- Collects leaves in a pool skimmer: at least 4 litres, 1 kg wet. Lifts straight out by hand.
- Datum: centreline, y aft from the craft's middle, z above ground. Water stands at z = 86.
- It hangs in a frame with its top at z = 145. The opening is 217 mm wide, closed behind at y = 156, open in front to y = -53. A kerb on the frame, up to z = 151, leaves 226 mm across and y = -45.6 to 157.6.
- Water comes over a sill at z = 66, from ahead. The sill's rear edge is at y = -42, and the basket hangs behind it.
- A flap, 36 mm tall, 199 mm between its ends, hinges on 3 mm pins at y = -33.5, z = 61.
- Filter sheets of PP weave: three of 170 x 76 mm, one of 194 x 182 mm.
- Handle: 2.9 mm screws at x = ±118.5, y = 49 and 63.
- It must not seat back to front.
- 20,000 a year; sun, chlorine.

PP is the natural choice, because the PP filter sheets can be welded straight to it. It must be a UV-stabilised grade, as plain PP turns brittle in the sun. Walls are 1.8 mm with 2 degrees of draft, so the basket leaves both its tool and its frame easily.

The body is 210 x 198 mm at the frame and reaches down to z = 46. A shoulder rests on the frame, and the rim stands at z = 165. That makes about 4.5 litres to the rim, though leaves heaped above the shut flap's edge, near z = 97, could fall out in front.

The inlet is 184 mm wide and starts at the sill's level, z = 66. Water leaves through five windows in each of three walls and 48 hexagons, 22 mm across, in the floor. The floor stays open when leaves lie against the walls. Slides form the wall openings.

Two keys stand 6.5 mm out in front, with their feet at z = 128. The right way round they pass through the open front. Reversed, they land on the kerb and hold that end 23 mm high, which anyone notices. Blind bosses take the handle's four screws.

CAD program (CadQuery, mm):

```python
"""Basket."""

from math import cos, radians, sqrt, tan
import cadquery as cq

WALL = 2.5
DRAFT = 1.0
PILOT = 2.3
BOSS = 6.5
FRAME = 142.5
PIN_D = 3
SILL = [(-81, 60.5), (-42, 63.5)]  # (y, z) under its lip and its crest
WELL_X = 108.5
BASKET_X, BASKET_Y, BASKET_Z, BASKET_WALL, BASKET_DRAFT = 105, (-43, 155), (46, 165), 1.8, 2
BASKET_MID = sum(BASKET_Y) / 2
INLET_X, INLET_Z, WINDOW_Z = 92, (SILL[1][1] + WALL, 132), (58, 124)
KEY_X, KEY_OUT, KEY_Z = 97.5, 6.5, 128  # two keys on its front land on the frame's kerb if it goes in the wrong way round
FLAP_Y = -33.5
FLAP_Z = 61
FLAP_PIN_X = BASKET_X
GRIP_SCREW = (118.5, 7)
GRIP_HALF = 16


def lean(height, draft=DRAFT):
    return abs(height) * tan(radians(draft))


def rectangle(x, y, radius, z, grow=0):
    """A rounded rectangle about the basket's middle, x and y to its sides, moved outward by grow."""
    sketch = cq.Sketch().rect(2 * (x + grow), 2 * (y + grow)).vertices().fillet(radius + grow)
    return sketch.moved(cq.Location((0, BASKET_MID, z)))


def drafted(x, y, radius, z0, z1, draft=DRAFT, grow=0):
    """The rectangle drawn from z0 to z1, narrowing by the draft."""
    ends = rectangle(x, y, radius, z0, grow), rectangle(x, y, radius, z1, grow - lean(z1 - z0, draft))
    return cq.Workplane("XY").placeSketch(*ends).loft(ruled=True)


def turned(profile, places):
    """An (r, z) profile revolved about z at each of the places."""
    solid = cq.Workplane("XZ").polyline(profile).close().revolve(360, (0, 0, 0), (0, 1, 0)).val()
    return cq.Workplane("XY").pushPoints(places).eachpoint(lambda place: solid.moved(place))


def basket_ring(z, inset):
    less = inset + (FRAME + WALL - z) * tan(radians(BASKET_DRAFT))
    return rectangle(BASKET_X - less, BASKET_Y[1] - BASKET_MID - less, 5 - inset, z)


def basket_body(inset=0):
    seat = FRAME + WALL
    rings = [basket_ring(z, inset) for z in (BASKET_Z[0] + inset, seat + 4)]
    # the shoulder on which the basket sits
    step = drafted(BASKET_X + 7.5, BASKET_Y[1] - BASKET_MID + 2, 6, seat + inset, BASKET_Z[1], -BASKET_DRAFT, -inset)
    return cq.Workplane("XY").placeSketch(*rings).loft(ruled=True).union(step)


def make_basket():
    top, tall, front = BASKET_Z[1], WINDOW_Z[1] - WINDOW_Z[0], BASKET_Y[0]
    grip_screws = [(side * GRIP_SCREW[0], BASKET_MID + s * GRIP_SCREW[1]) for side in (1, -1) for s in (-1, 1)]

    # rim and grip plates
    basket = (
        basket_body()
        .union(drafted(BASKET_X + 10.5, BASKET_Y[1] - BASKET_MID + 5, 8, top, top - BASKET_WALL))
        .union(drafted(GRIP_SCREW[0] + 5, GRIP_HALF + 1, 4, top, top - BASKET_WALL))
    )

    # grip screw bosses
    boss = [(0, top - 10.5), (BOSS / 2, top - 10.5), (BOSS / 2 + lean(9.5), top - 1), (0, top - 1)]
    basket = basket.union(turned(boss, grip_screws))

    # flap pin bosses; the cavity clears the bar between them
    flap = cq.Workplane("YZ", origin=(0, FLAP_Y, FLAP_Z))
    basket = basket.union(flap.circle(7 / 2).extrude(FLAP_PIN_X, both=True))

    # keys, which thin toward their lower ends
    key = [(front + 1.5, top), (front + 1.5, KEY_Z), (front - KEY_OUT + 1.5, KEY_Z), (front - KEY_OUT, KEY_Z + 2), (front - KEY_OUT - 0.5, top)]
    tip = KEY_Z - 1
    thin = 1.1 - lean(top - tip, 0.7)
    wedges = cq.Workplane("XZ")
    for x in (KEY_X, -KEY_X):
        wedges = wedges.polyline([(x - 1.1, top), (x + 1.1, top), (x + thin, tip), (x - thin, tip)]).close()
    keys = cq.Workplane("YZ").polyline(key).close().extrude(KEY_X + 5, both=True)
    basket = basket.union(keys.intersect(wedges.extrude(60, both=True)))

    # cavity
    basket = basket.cut(basket_body(BASKET_WALL))

    # pilot holes with their lead-ins
    r, depth = PILOT / 2, 8.5
    pilot = [
        (0, top + 1),
        (r + 0.4, top + 1),
        (r + 0.4, top),
        (r + 0.05, top - 0.6),
        (r + 0.05 - lean(depth, 0.6), top - depth),
        (0, top - depth),
    ]
    basket = basket.cut(turned(pilot, grip_screws))

    # inlet and flap pin holes
    inlet = (
        cq.Workplane("XY", origin=(0, front + 1.5, sum(INLET_Z) / 2))
        .box(2 * INLET_X, 13, INLET_Z[1] - INLET_Z[0])
        .edges("|Y")
        .fillet(6)
    )
    pins = cq.Workplane("YZ", origin=(0, FLAP_Y, FLAP_Z)).circle((PIN_D - 0.06) / 2).extrude(WELL_X, both=True)
    basket = basket.cut(inlet).cut(pins)

    # windows in the port, starboard and rear walls
    windows = cq.Sketch().rarray(33, 1, 5, 1).rect(28, tall).reset().vertices().fillet(5)
    z = sum(WINDOW_Z) / 2
    sides = cq.Workplane("YZ", origin=(0, BASKET_MID + 6, z)).placeSketch(windows).extrude(BASKET_X, both=True)
    rear = cq.Workplane("XZ", origin=(0, BASKET_Y[1], z)).placeSketch(windows).extrude(8, both=True)
    basket = basket.cut(sides).cut(rear)

    # hexagonal holes in the floor, every other column half a step further back
    holes = [
        (13 * sqrt(3) * (i - 3.5), 26 * (j - 2.5) + (6.5 if i % 2 else -6.5))
        for i in range(8)
        for j in range(6)
    ]
    floor = (
        cq.Workplane("XY", origin=(0, BASKET_MID, BASKET_Z[0]))
        .pushPoints(holes)
        .polygon(6, 2 * 11 / cos(radians(30)))
        .extrude(BASKET_WALL)
    )
    return basket.cut(floor)


result = make_basket()
```
